- Joins a toy robot's upper body and its trailing wheel to a gearbox, and comes off by hand. Datum: middle of the drive axle; x along it, y rearward, z up; floor at z = −13.
- Gearbox: half cylinder of 9 mm radius in front, running on flat at z = ±9 to y = 3, where it steps in by at least 1 mm. This surface spans x = ±11. The piece goes on from the −x end. Behind, the gearbox rounds off from y = 5.5 with a radius of 8 mm and reaches y = 13.5, and 18.1 at a lug near x = 10.5.
- Upper body: stands at z = 15.5. Its tongue, 6.4 × 3 mm and tapering 0.6° a side, passes down into the gearbox, with barbs that catch at z = 8.9.
- Trailing wheel: 14 mm across, 3.4 mm wide, bore 2.25 mm, centred at (0, 28, −6). A cap with a 2 mm bore, 2.2 mm deep, keeps it on.
- Up to 0.15 N on that wheel.
- 200,000 a year.

The gearbox offers a round front and two ledges, so a C-shaped band can slide on endways and needs no fastener. It is ABS, 13 mm wide and about 1.5 mm thick. Hooks of 0.55 mm sit behind the ledges with 0.05 mm of play, since a tight fit would spring the band open.

A plinth of 9.2 × 5.2 mm rises to the body. Its slot is 0.04 mm under the tongue's size, which takes out the play, and the barbs catch under the band.

The tail runs beneath the gearbox and up to a solid 2 mm pin, 6.1 mm long. That leaves the wheel 0.25 mm of play on each side and the cap its full 2.2 mm. The tail is widest, 4.4 mm, where it leaves the band. There 0.15 N at 22 mm bends a section 1.8 mm high with about 1.5 MPa.

It is moulded along the axle, which frees hooks, tail and pin. Only the slot needs a slide.

The model, in CadQuery:

```python
"""Band. Slides over the capsule's belly with a hook behind each ledge, carries the torso on a plinth and trails the tail wheel."""

import math
import cadquery as cq

DRAFT, RIB_DRAFT = 1, 0.6
TIGHT = 0.04  # takes the play out of the torso's tongue, which its barbs hold
SNAP_PLAY = 0.1
LEAD, ROOT_R = 0.3, 0.25  # lead-in chamfer, and the radius at a peg's root
BLEND, EDGE_R = 0.6, 0.3  # where a boss flows into its shell, and on small edges that show
WHEEL_D = 26
AXLE_Z = WHEEL_D / 2
BELLY_R = 9
LEDGE_Y = 3
BAND_W, BAND_T, BAND_END = 13, 1.5, 5.6
HOOK_H, BAND_PLAY = 0.55, 0.05  # hooks behind the belly's ledges; a tight band springs open
BUCKLE_W, BUCKLE_H, BUCKLE_ANGLE = 10, 0.4, 45  # raised panel on the band's front, so many degrees above and below the axle
PLINTH, PLINTH_TOP = (9.2, 5.2), 15.5
TAIL_Y = 28  # the tail wheel takes the motor's reaction, and the weight of the robot's solar panel as that leans back
TAIL_T, TAIL_ROOT_T, TAIL_H, TAIL_KNEE, TAIL_EYE_R, TAIL_PLAY = 2.4, 4.4, 4.2, 14, 2.8, 0.25
TAIL_WHEEL_D, TAIL_WHEEL_W = 14, 3.4
TAIL_PIN_D = 2  # slender, so that the wheel drags with only a twentieth of its load
TAIL_CAP_BORE_DEPTH = 2.2
TAIL_Z = TAIL_WHEEL_D / 2 - AXLE_Z
TAIL_FACE = -TAIL_WHEEL_W / 2 - TAIL_PLAY
FOOT = (6.4, 3)
FOOT_L = PLINTH_TOP - BELLY_R + SNAP_PLAY


def polar(radius, degrees):
    return radius * math.cos(math.radians(degrees)), radius * math.sin(math.radians(degrees))


def drafted(outline, height, draft, plane):
    """An outline extruded from a plane, with sharp corners and walls that lean in by the draft."""
    inset = abs(height) * math.tan(math.radians(draft))
    end = outline.offset2D(-inset, "intersection")[0].translate(cq.Vector(0, 0, height))
    return cq.Workplane(obj=cq.Solid.makeLoft([outline, end], True).moved(cq.Location(plane)))


def peg(diameter, length, plane):
    """A peg with a rounded root and a lead-in, standing on a plane."""
    r = diameter / 2
    part = (
        cq.Workplane("XZ")
        .moveTo(0, -ROOT_R)
        .lineTo(r + LEAD, -ROOT_R)
        .lineTo(r + LEAD, 0)
        .lineTo(r + ROOT_R, 0)
        .tangentArcPoint((r, ROOT_R), relative=False)
        .lineTo(r, length - LEAD)
        .lineTo(r - LEAD, length)
        .lineTo(0, length)
        .close()
        .revolve(360, (0, 0, 0), (0, 1, 0))
    )
    return cq.Workplane(obj=part.val().moved(cq.Location(plane)))


def tail_outline():
    """The tail from the side: it leaves the band's lower end, passes under the capsule and rises to the pin."""
    under = 0.2 - BELLY_R - BAND_T
    points = [(LEDGE_Y + 1, under), (TAIL_KNEE, under), (TAIL_Y, TAIL_Z - TAIL_H / 2), (TAIL_Y, TAIL_Z + TAIL_H / 2),
              (TAIL_KNEE, under + TAIL_H - 1), (LEDGE_Y + 1, under + BAND_T)]
    tail = cq.Sketch().polygon(points + points[:1]).push([(TAIL_Y, TAIL_Z)]).circle(TAIL_EYE_R).reset().clean()
    return tail.faces().val().outerWire()


inner, outer, hook = BELLY_R + BAND_PLAY, BELLY_R + BAND_T, LEDGE_Y + BAND_PLAY
side_plane = cq.Plane.named("YZ")

arm = [(0, inner), (hook, inner), (hook, inner - HOOK_H), (hook + 0.8, inner - HOOK_H),
       (BAND_END, inner + 0.3), (BAND_END, outer), (0, outer)]
section = (
    cq.Workplane()
    .polyline(arm)
    .threePointArc((-outer, 0), (0, -outer))
    .polyline([(y, -z) for y, z in arm[-2::-1]], includeCurrent=True)
    .threePointArc((-inner, 0), (0, inner))
    .close()
    .val()
)
band = drafted(section, BAND_W / 2, RIB_DRAFT, side_plane).union(drafted(section, -BAND_W / 2, RIB_DRAFT, side_plane))


def outer_rim(edge):
    """Whether an edge is one of the long outer ones at the band's sides."""
    middle = edge.positionAt(0.5)
    return (abs(middle.x) > BAND_W / 2 - 0.01 and edge.Length() > BAND_END / 2 + 1
            and math.hypot(middle.y, middle.z) > outer - 0.2)


band = band.edges().filter(outer_rim).fillet(0.4)

# raised panel
high, low = outer + BUCKLE_H, outer - BUCKLE_H
panel = (
    cq.Workplane()
    .moveTo(*polar(high, 180 - BUCKLE_ANGLE))
    .threePointArc((-high, 0), polar(high, 180 + BUCKLE_ANGLE))
    .lineTo(*polar(low, 180 + BUCKLE_ANGLE))
    .threePointArc((-low, 0), polar(low, 180 - BUCKLE_ANGLE))
    .close()
    .val()
)
band = band.union(
    drafted(panel, BUCKLE_W / 2, DRAFT, side_plane).union(drafted(panel, -BUCKLE_W / 2, DRAFT, side_plane))
)
band = (
    band.edges("%CIRCLE")
    .filter(lambda e: abs(e.Center().x) > 1 and e.radius() > outer + 0.1)
    .fillet(EDGE_R / 2)
)

# plinth
plinth = (
    cq.Workplane(origin=(0, 0, inner + 0.5))
    .rect(*PLINTH)
    .extrude(PLINTH_TOP - inner - 0.5)
    .edges("|Z")
    .fillet(1.8)
)
band = band.union(plinth)
band = band.edges(
    cq.selectors.BoxSelector(
        (-PLINTH[0] / 2 - 0.1, -PLINTH[1] / 2 - 0.1, inner + 0.6),
        (PLINTH[0] / 2 + 0.1, PLINTH[1] / 2 + 0.1, PLINTH_TOP - 1),
        boundingbox=True,
    )
).fillet(BLEND)

# the way through for the torso's tongue
tongue = cq.Workplane().rect(FOOT[0] - TIGHT, FOOT[1] - TIGHT).val()
band = band.cut(drafted(tongue, -FOOT_L - 1, RIB_DRAFT, cq.Plane.named("XY", (0, 0, PLINTH_TOP))))

# tail, thickest where it leaves the band
tail = drafted(tail_outline(), -TAIL_ROOT_T, RIB_DRAFT, cq.Plane.named("YZ", (TAIL_FACE, 0, 0)))
tail = tail.cut(
    cq.Workplane()
    .polyline([(TAIL_FACE - TAIL_ROOT_T, BAND_END), (TAIL_FACE - TAIL_T, TAIL_Y - 2 * TAIL_EYE_R), (TAIL_FACE - TAIL_T, 2 * TAIL_Y),
               (-BAND_W, 2 * TAIL_Y), (-BAND_W, BAND_END)])
    .close()
    .extrude(-2 * outer)
)
pin = peg(TAIL_PIN_D, TAIL_CAP_BORE_DEPTH - 2 * TAIL_FACE, cq.Plane.named("YZ", (TAIL_FACE, TAIL_Y, TAIL_Z)))

result = band.union(tail).union(pin)
```
